An encoder sits on the end of a motor shaft and is carried by it alone. Its body must be kept from turning, since any twist reads as a position error. Yet the shaft's end runs out by a few hundredths of a millimetre and moves a little lengthwise, and that must not load the encoder's bearings.

Positions from the shaft axis, all in one plane:
- two fixed posts with M3 threads at (±29.5, 0), on the motor's side;
- two M2.5 threads in the encoder's body at (0, ±13), on the other side;
- the encoder's shaft, 12 mm across, passes through the middle.

The room is 80 mm across, and the motor's bearing hub ends 2 mm below the plane. 6,000 pieces a year.

What joins body and posts has to be stiff in one direction only, about the shaft. A flat spring with links at right angles does this without any joint that could wear.

A ring, 38 mm inside and 5 mm wide, floats between the two pairs of screws. From each post a link 1 mm wide runs along y to an ear on the ring. From each encoder screw another runs along x. When the body tries to turn, every link is pulled or pushed along its length and hardly gives. When the shaft runs out sideways, one pair bends. Lengthwise the whole arm bends easily, because it is only 0.3 mm thick.

It is stamped from 301 spring steel, holes and window first and then the outline. Round eyes with clearance holes of 3.4 and 2.9 mm take the screws. Corners are rounded 0.4 mm, so the links do not start to crack at their roots.

The part in FreeCAD (millimetres):

```python
"""Torque arm. A flat spring: stiff about the shaft, soft along and across it, so that run-out does not load the encoder"""

import math

import FreeCAD as App
import Part
from FreeCAD import Vector

POST_X = 29.5
ARM_T, ARM_HOLES_Y, ARM_LINK, ARM_RING_R, ARM_RING_W, ARM_EAR_Y = 0.3, 13, 1, 19, 5, 15
THREADS = {2.5: (0.45, 2.05, 2.9), 3: (0.5, 2.5, 3.4), 4: (0.7, 3.3, 4.5)}


def line(a, b):
    return Part.LineSegment(Vector(*a), Vector(*b)).toShape()


def arc(a, b, c):
    return Part.Arc(Vector(*a), Vector(*b), Vector(*c)).toShape()


def prism(edges):
    return Part.Face(Part.Wire(edges)).extrude(Vector(0, 0, ARM_T))


def arm_outline():
    """A stiff ring, with two slender links along x to the encoder and two along y to the posts."""
    half = ARM_LINK / 2
    outer_r = ARM_RING_R + ARM_RING_W
    ear_top = ARM_EAR_Y + ARM_RING_W
    top_x = math.sqrt(outer_r**2 - ear_top**2)
    bottom_x = math.sqrt(outer_r**2 - ARM_EAR_Y**2)
    post_y = math.sqrt(4**2 - half**2)

    def ear(sx):
        """Ear and post on one side, from the top of the ring to its lower arc."""
        x_in, x_out = sx * (POST_X - half), sx * (POST_X + half)
        return [
            line((sx * top_x, ear_top), (x_out, ear_top)),
            line((x_out, ear_top), (x_out, post_y)),
            arc((x_out, post_y), (sx * POST_X, -4), (x_in, post_y)),
            line((x_in, post_y), (x_in, ARM_EAR_Y)),
            line((x_in, ARM_EAR_Y), (sx * bottom_x, ARM_EAR_Y)),
        ]

    top = arc((-top_x, ear_top), (0, outer_r), (top_x, ear_top))
    bottom = arc((bottom_x, ARM_EAR_Y), (0, -outer_r), (-bottom_x, ARM_EAR_Y))
    outside = [top] + ear(1) + [bottom] + ear(-1)[::-1]

    # Opening in the ring, around the links to the encoder
    y_in, y_out = ARM_HOLES_Y - half, ARM_HOLES_Y + half
    ring_in = math.sqrt(ARM_RING_R**2 - y_in**2)
    ring_out = math.sqrt(ARM_RING_R**2 - y_out**2)
    pad_x = math.sqrt(3.5**2 - half**2)

    def link(sy):
        """Link and its round end, from the right arc of the opening to the left one."""
        return [
            line((ring_in, sy * y_in), (pad_x, sy * y_in)),
            arc((pad_x, sy * y_in), (-3.5, sy * ARM_HOLES_Y), (pad_x, sy * y_out)),
            line((pad_x, sy * y_out), (ring_out, sy * y_out)),
        ]

    right = arc((ring_in, -y_in), (ARM_RING_R, 0), (ring_in, y_in))
    left = arc((ring_out, y_out), (-ARM_RING_R, 0), (ring_out, -y_out))
    inside = [right] + link(1) + [left] + link(-1)[::-1]

    plate = prism(outside).cut(prism(inside))
    corners = [e for e in plate.Edges if e.BoundBox.ZLength > ARM_T / 2]
    return plate.makeFillet(0.4, corners)


ARM_HOLES = [((sx * POST_X, 0), THREADS[3][2]) for sx in (1, -1)] + [((0, sy * ARM_HOLES_Y), THREADS[2.5][2]) for sy in (1, -1)]

arm = arm_outline()
for (x, y), d in ARM_HOLES:
    arm = arm.cut(Part.makeCylinder(d / 2, ARM_T + 2, Vector(x, y, -1)))

result = arm
Part.show(result)
```
